- In a shot separator, it catches the shot that rains from a screen drum and leads it forward to a hanging flap, which spreads it into a curtain.
- Datum: the flap's pivot axis; forward and up are positive.
- Flap: 5 mm thick, hangs plumb, its tip 300 mm below the pivot. The plate's front lip must meet its rear face just above the tip.
- Back wall's inner face: 555 mm behind the pivot, with room for the plate's upper edge 275 mm above it.
- End walls: inner faces 1,245 mm apart.
- Trash from the drum leaves through the plate into a pipe below, of 76 mm outside diameter, centred 180 mm behind the pivot and 90 mm from one end wall.
- A sheet pocket stands on the plate round that outlet. It catches the trash and keeps the shot out; its front wall is 125 mm behind the pivot, its side wall 155 mm from the same end wall.
- Flow: 29 kg/s of steel shot.
- 20 a year.

Between the back wall and the flap the plate falls 560 mm over 549, a slope of about 45°. Steel shot runs off that without banking up, so the plate can be flat, with no folds or side lips. The end walls and the back wall, to which it is welded, keep the shot on. A plate 7 mm shorter would end 5 mm short of the back wall, and shot that lands there would drop through behind the curtain. So the upper edge touches that wall, 275 mm above the pivot, where the wall is upright. It is welded from above along its whole length, in the V between its square cut and the wall.

It is laser-cut from 5 mm S235, 784 mm along the slope and 1,245 mm wide, and weighs about 38 kg. It stays bare: sliding shot would take paint off in days and carry the flakes into the shot.

The front edge is a square cut. Its upper corner touches the flap's rear face about 18 mm above the tip, so the flap closes on a line and shot dams up evenly along it.

One 60 mm hole leads the trash into the pipe. It is smaller than the pipe's bore, so trash doesn't catch on the pipe's rim, and it leaves a ring of plate to weld the pipe to.

CAD program (CadQuery, mm):

```python
"""Shed plate. It leads the screened shot forward to the spreader flap

Drawn in the machine's coordinates: the flap's pivot axis lies at x = -2860, z = 5730; +x is forward, +z up.
"""

from math import atan2, cos, degrees, radians, sin, tan
import cadquery as cq

DECK_NEAR = -720
SEPARATOR_X = -3180
SEPARATOR_T = 5
WASH_FAR = 530
WASH_KNEES = (5560, 6000)
DRUM_CASE_HALF = 240
SPREADER_PIVOT = (-2860, 5730)
SPREADER_L = 300
TRASH_Y = -625
HOSE_BORE = 60
DOWN_PIPES = [(-3040, -270), (-3040, -150), (-3040, 80)]


def radial(r, angle, about=(0, 0)):
    return about[0] + r * cos(radians(angle)), about[1] + r * sin(radians(angle))


def heading(a, b):
    return degrees(atan2(b[1] - a[1], b[0] - a[0]))


WASH_NEAR = DECK_NEAR + SEPARATOR_T
DRUM_CASE_X = (SEPARATOR_X - DRUM_CASE_HALF, SEPARATOR_X + DRUM_CASE_HALF)
SHED_LINE = [(DRUM_CASE_X[0] + SEPARATOR_T, WASH_KNEES[1] + 5), (SPREADER_PIVOT[0] - 6.1, SPREADER_PIVOT[1] - SPREADER_L + 15)]  # its upper edge meets the back wall, its lip the flap
SHED_SLOPE = -heading(*SHED_LINE)


def on_shed(x):
    """The point (x, z) of the shed plate's underside."""
    return x, SHED_LINE[0][1] - (x - SHED_LINE[0][0]) * tan(radians(SHED_SLOPE))


TRASH_X, TRASH_Z = on_shed(DOWN_PIPES[0][0])
TRASH_MOUTH = cq.Plane(
    origin=(TRASH_X, TRASH_Y, TRASH_Z),
    xDir=(cos(radians(SHED_SLOPE)), 0, -sin(radians(SHED_SLOPE))),
    normal=(sin(radians(SHED_SLOPE)), 0, cos(radians(SHED_SLOPE))),
)

top = [radial(SEPARATOR_T, 90 - SHED_SLOPE, p) for p in SHED_LINE]
plate = (
    cq.Workplane("XZ", origin=(0, WASH_NEAR, 0))
    .polyline([*SHED_LINE, *top[::-1]])
    .close()
    .extrude(WASH_NEAR - WASH_FAR)
)
trash_hole = cq.Workplane(TRASH_MOUTH).circle(HOSE_BORE / 2).extrude(2 * SEPARATOR_T, both=True)

result = plate.cut(trash_hole)
```
